Small driving wheel for a toy's foot, 400,000 a year. It carries a soft tyre, which another engineer has drawn: 24 mm outside, relaxed bore 19.4 mm, with a groove 0.7 mm deep and 1.8 mm wide inside.

Measure outward from the wheel's inner end. The tyre lies from 0.3 to 6.4 mm and its groove is centred at 3.35 mm. The steel axle's end is 2.0 mm thick, with a knurl that stands out to 2.15, and stops at 5.4 mm. Just at the inner end it tapers up to 2.5 mm. The gearbox wall is 0.3 mm further in and mustn't rub. The wheel goes on with a press, with no adhesive and no gauge for depth.

It must carry 10 N and pass on 70 mN m, which is where the drive's clutch slips. Household floors, so some dust and fluff.

Pressing without a gauge needs a stop, so the bore is blind: the wheel is home when the axle's end meets its floor at 5.4 mm. That also covers the steel end. The bore is 1.97 mm, so the knurl's crests cut into the plastic by nearly 0.1 mm on each side and carry the torque, about 70 N round a 1 mm radius. The bore's mouth is flared to clear the axle's taper.

The rim is 20 mm across, which stretches the tyre by 3%, and a ridge 0.7 mm high fills its groove, so the tyre can't walk off sideways.

Moulded ABS suits the load and the number. Hub and rim are joined by a web 1.5 mm thick near the inner end, and the rim's wall is about as thick, so it cools evenly and stays round. Only the small hub face stands out toward the gearbox. The mould parts on the ridge, where the tyre hides the line and the gate.

CAD program (build123d, mm):

```python
"""Wheel."""

from build123d import *

WHEEL_RIM = 20
WHEEL_Y = 9.4
WHEEL_WIDTH = 6.4
RIM_START = 0.3
RIM_RIDGE = 0.7
AXLE_LENGTH = 29.6
AXLE_TIP = 2


def section(points):
    """A face through points; a list of one point is the middle of an arc."""
    edges = []
    for k, point in enumerate(points):
        before, after = points[k - 1], points[(k + 1) % len(points)]
        if isinstance(point, list):
            edges.append(Edge.make_three_point_arc(before, point[0], after))
        elif not isinstance(after, list):
            edges.append(Edge.make_line(point, after))
    return Face(Wire(edges))


def turned(centre, profile):
    """A profile (radius, y) revolved about the y axis through centre."""
    return Solid.revolve(section(profile), 360, Axis.Y).moved(Location((centre[0], 0, centre[1]), (0, 37, 0)))


RIM_MIDDLE = (RIM_START + WHEEL_WIDTH) / 2


def rim_ridge(r):
    return [(r + RIM_RIDGE * high, RIM_MIDDLE + along) for high, along in ((0, -0.9), (0.9, -0.5), (1, 0), (0.9, 0.5), (0, 0.9))]


r, hole, floor = WHEEL_RIM / 2, AXLE_TIP / 2 - 0.015, AXLE_LENGTH / 2 - WHEEL_Y
with BuildPart() as wheel:
    add(turned((0, 0), [(hole + 0.5, 0), (2.8, 0), (2.9, RIM_START), (r - 0.04, RIM_START), *rim_ridge(r), (r - 0.04, WHEEL_WIDTH - 0.4), (r - 0.4, WHEEL_WIDTH), (r - 1.4, WHEEL_WIDTH),
                        (r - 1.55, 1.8), (2.75, 1.8), (2.6, WHEEL_WIDTH), (0, WHEEL_WIDTH), (0, floor), (hole, floor), (hole, 0.5)]))

result = wheel.part
```
